Top plate of the pedestal that holds a drive pinion beside a large ring gear. Datum: the pinion shaft's axis, with x pointing away from the ring gear.

- Above: a bearing cartridge with a 140 mm neck that passes down through the plate, a 192 mm flange, and four M10 screws on a 165 mm circle, at 45 degrees to x.
- The cartridge must be able to shift a little when the tooth backlash is set.
- Below: two upright legs, 160 mm along x by 80 mm along y, centred at x = 30, y = ±215 mm. These joints are permanent.
- Peak loads along y: 7.3 kN from the teeth, 160 mm below the plate's middle, and 9 kN from a belt, 73 mm above it. They may tilt the cartridge the same way.
- 20 a year, indoors.

This plate has to keep a shaft upright while teeth and belt try to tilt it. The moment is 7.3 × 160 + 9 × 73 = 1,830 N m, and half goes to each leg. Along the line of the M10 screws about 114 mm of plate is left beside the bore and the threads. At 25 mm thick its modulus is 11,900 mm³, so the stress is 77 MPa.

The bore is 142 mm, which leaves 1 mm round the neck for setting the backlash. The four M10 threads go through the full 25 mm, so no nuts are needed underneath.

The outline follows what it carries. It reaches x = −100 mm to support the flange, and stands 5 mm proud of the legs all round as a ledge for the weld.

A flat S235 plate, laser cut, drilled and tapped, needs no tooling.

The part in FreeCAD (millimetres):

```python
"""Pedestal top."""

import math
import FreeCAD as App
import Part
from FreeCAD import Vector

PEDESTAL_T = 25
LEG_X, LEG_Y = 30, 215


def polar(r, angle, z):
    return Vector(r * math.cos(math.radians(angle)), r * math.sin(math.radians(angle)), z)


def bolt_circle(d, count, z, start=0):
    return [polar(d / 2, start + 360 * k / count, z) for k in range(count)]


def mirrored(half):
    """An outline that is symmetric about its first axis."""
    return [*half, *[(u, -v) for u, v in reversed(half) if v]]


def layer(points, z0, z1, radius=0):
    corners = [Vector(x, y, z0) for x, y in points]
    wire = Part.makePolygon(corners + corners[:1])
    solid = Part.Face(wire).extrude(Vector(0, 0, z1 - z0))
    if radius:
        upright = [e for e in solid.Edges if e.BoundBox.ZLength > (z1 - z0) / 2]
        solid = solid.makeFillet(radius, upright)
    return solid


CARTRIDGE_BOLTS = bolt_circle(165, 4, 0, 45)

top = layer(mirrored([(-100, 90), (LEG_X - 85, 170), (LEG_X - 85, LEG_Y + 45), (LEG_X + 85, LEG_Y + 45)]), 0, PEDESTAL_T, 8)
top = top.cut(Part.makeCylinder(142 / 2, PEDESTAL_T))  # room to set the backlash
for p in CARTRIDGE_BOLTS:
    top = top.cut(Part.makeCylinder(10 / 2, PEDESTAL_T, p))

result = top
Part.show(result)
```
